We need a guard for the cables where they pass down through the first joint of a small industrial arm. They run through the middle of a hollow drive shaft with a 34 mm bore, which spins at up to 3,100 rpm, and they must never touch it. The guard hangs from the turret and turns with it, ±170° against the base.

Take the back face of the gear unit as datum. Above it the turret has a seat 38 mm in diameter and 5 mm deep, with a 31 mm hole beyond. The gear's back wall closes that seat, leaving a 34 mm opening. Below the datum the drive shaft and its pulley end at 152 mm. The bundle, with its plugs, needs a clear 28 mm. It's dry and lightly greased in there. 400 a year.

The guard has to fit between a 28 mm bundle and a 34 mm spinning bore. A tube of 32 mm outside and 28 mm inside leaves 1 mm all round to the shaft and a 2 mm wall.

I turn it from acetal. It is slippery against the twisting wires, and if the long tube ever brushes the shaft it rubs without harming the steel.

The top is a collar 5 mm long, 0.08 mm over the 38 mm seat, so it presses in and turns with the turret. The gear's back wall has a 34 mm opening, so it overlaps the collar by 2 mm all round and the tube can't drop out even if the press fit relaxes.

Below the datum the tube is 155.5 mm long. It stands 3.5 mm out of the shaft's end, so cables bending away there meet a rim that moves only with the turret, not the spinning one. The rim's edges are chamfered 0.5 mm.

The part in CadQuery (millimetres):

```python
"""J1 cable tube. z = 0 is the back face of the gear unit, and z points down: the collar in the turret lies at negative z."""

import cadquery as cq

LEAD_IN = 0.5
TIGHT = 0.08
UNIT = {"length": 23, "proud": 22}
BELT = {"width": 15}
TOOTH = {"flange": 1, "side": 1}
J1_OUT = 135
J1_BELT = 38
HOLLOW = {"tube": (32, 28), "beyond": 4, "collar": 38}
COLLAR_T = 5
J1_BACK = J1_OUT + UNIT["proud"] + UNIT["length"]


def cable_tube():
    """Keeps the harness off the spinning input shaft. The reducer shuts its collar in."""
    outer, inner = HOLLOW["tube"]
    pulley_half = BELT["width"] / 2 + TOOTH["side"] + TOOTH["flange"]
    end = J1_BACK - J1_BELT + pulley_half + HOLLOW["beyond"]
    return (
        cq.Workplane("XY", origin=(0, 0, -COLLAR_T))
        .circle((HOLLOW["collar"] + TIGHT) / 2)
        .extrude(COLLAR_T)
        .edges("%CIRCLE")
        .chamfer(LEAD_IN)
        .faces(">Z")
        .workplane()
        .circle(outer / 2)
        .extrude(end)
        .faces(">Z")
        .workplane()
        .hole(inner)
        .faces(">Z")
        .edges()
        .chamfer(LEAD_IN)
        .faces("<Z")
        .edges(cq.selectors.RadiusNthSelector(0))
        .chamfer(LEAD_IN)
    )


result = cable_tube()
```
